A robotic mower's nose rolls on two small trailing wheels, and 30,000 of them are needed each year. The wheel turns on a fixed 6 mm stainless pin, 35 mm above the ground, between fork legs 30 mm apart. The nearest fixed metal above it, the end of the swivel's bolt and its nut, comes to 39.8 mm from the pin's axis. One wheel carries up to 75 N at 20 m/min, on turf, paving edges and wet soil. It gets no lubrication, and it shouldn't cut a track into the lawn when it swivels.

The pin's height fixes the diameter at 70 mm, which also clears the bolt above by almost 5 mm. PA6 runs dry on stainless steel, so the wheel needs no bush: even if only the middle 10 mm of the bore bears, 75 N over 6 × 10 mm is 1.3 MPa.

The tread is 26 mm wide to spread the load. It is slightly crowned, so it scuffs less when it swivels. The crown alone would end 1.8 mm down in a sharp corner of about 105° at each side, which could still cut the turf, so both outer edges have a 1.5 mm radius. It takes 1.2 mm of the rim's end, which is 1.7 mm wide.

The mould parts at mid-width. Both sides are hollow round a 3 mm web, with six ribs each side from hub to rim, so that no section gets thick enough to sink. The bore is 6.24 mm in the middle and widens toward both ends with the draft. The hub is 29.4 mm long. It stands out past the tread and leaves 0.3 mm to each leg, so the rim can't rub on the fork.

The model, in FreeCAD:

```python
"""Caster wheel, lying flat: the pin's axis is z, and z = 0 is at mid-width."""

import math
import FreeCAD as App
import Part
from FreeCAD import Vector

CASTER_D = 70
CASTER_W = 26
FORK_W = 30
FORK_PIN = 6


def tan(degrees):
    return math.tan(math.radians(degrees))


def polar(r, degrees):
    return Vector(r * math.cos(math.radians(degrees)), r * math.sin(math.radians(degrees)), 0)


def rib(a, b, z0, z1, t=2.6):
    """A rib from a to b, t thick at its root z0."""
    along, up = b - a, Vector(0, 0, z1 - z0)
    across, lean = along.cross(up), up.Length * tan(0.6)
    wedge = Part.makeWedge(0, 0, -t / 2, -t / 2 + lean, lean,
                           along.Length, up.Length, t / 2, t / 2 - lean, along.Length - lean)
    wedge.Placement = App.Placement(a + Vector(0, 0, z0), App.Rotation(along, up, across, "XYZ"))
    return wedge


r, w, hub, bore = CASTER_D / 2, CASTER_W / 2, FORK_W / 2 - 0.3, FORK_PIN / 2 + 0.12

# The tread is an arc from (r, 0) to (r - 1.8, w), with 1 degree of draft at mid-width
start = Vector(r, 0, 0)
chord = Vector(r - 1.8, 0, w) - start
inward = Vector(-1, 0, -tan(1)).normalize()
tread_r = chord.dot(chord) / (2 * chord.dot(inward))
tread_c = start + inward * tread_r

# a sharp edge would cut the turf
edge_r = 1.5
edge_z = w - edge_r
edge_x = tread_c.x + math.sqrt((tread_r - edge_r) ** 2 - (edge_z - tread_c.z) ** 2)
edge_c = Vector(edge_x, 0, edge_z)
outward = (edge_c - tread_c).normalize()
edge_top = Vector(edge_x, 0, w)
edge_end = tread_c + outward * tread_r
edge_mid = edge_c + (outward + Vector(0, 0, 1)).normalize() * edge_r
tread_mid = tread_c + (outward - inward).normalize() * tread_r

points = [(r, 0), (bore, 0), (bore + 0.14, hub - 0.5), (bore + 0.6, hub), (bore + 2.8, hub),
          (bore + 3.1, 1.5), (r - 3.7, 1.5), (r - 3.5, w)]
outline = Part.makePolygon([Vector(x, 0, z) for x, z in points] + [edge_top])
edge = Part.Arc(edge_top, edge_mid, edge_end).toShape()
tread = Part.Arc(edge_end, tread_mid, start).toShape()
section = Part.Face(Part.Wire(outline.Edges + [edge, tread]))

half = section.revolve(Vector(0, 0, 0), Vector(0, 0, 1), 360)
ribs = [rib(polar(bore + 2, a), polar(r - 2.5, a), 0, w - 2, 2.2) for a in range(0, 360, 60)]
half = half.multiFuse(ribs).removeSplitter()
wheel = half.fuse(half.mirror(Vector(0, 0, 0), Vector(0, 0, 1))).removeSplitter()

result = wheel
Part.show(result)
```
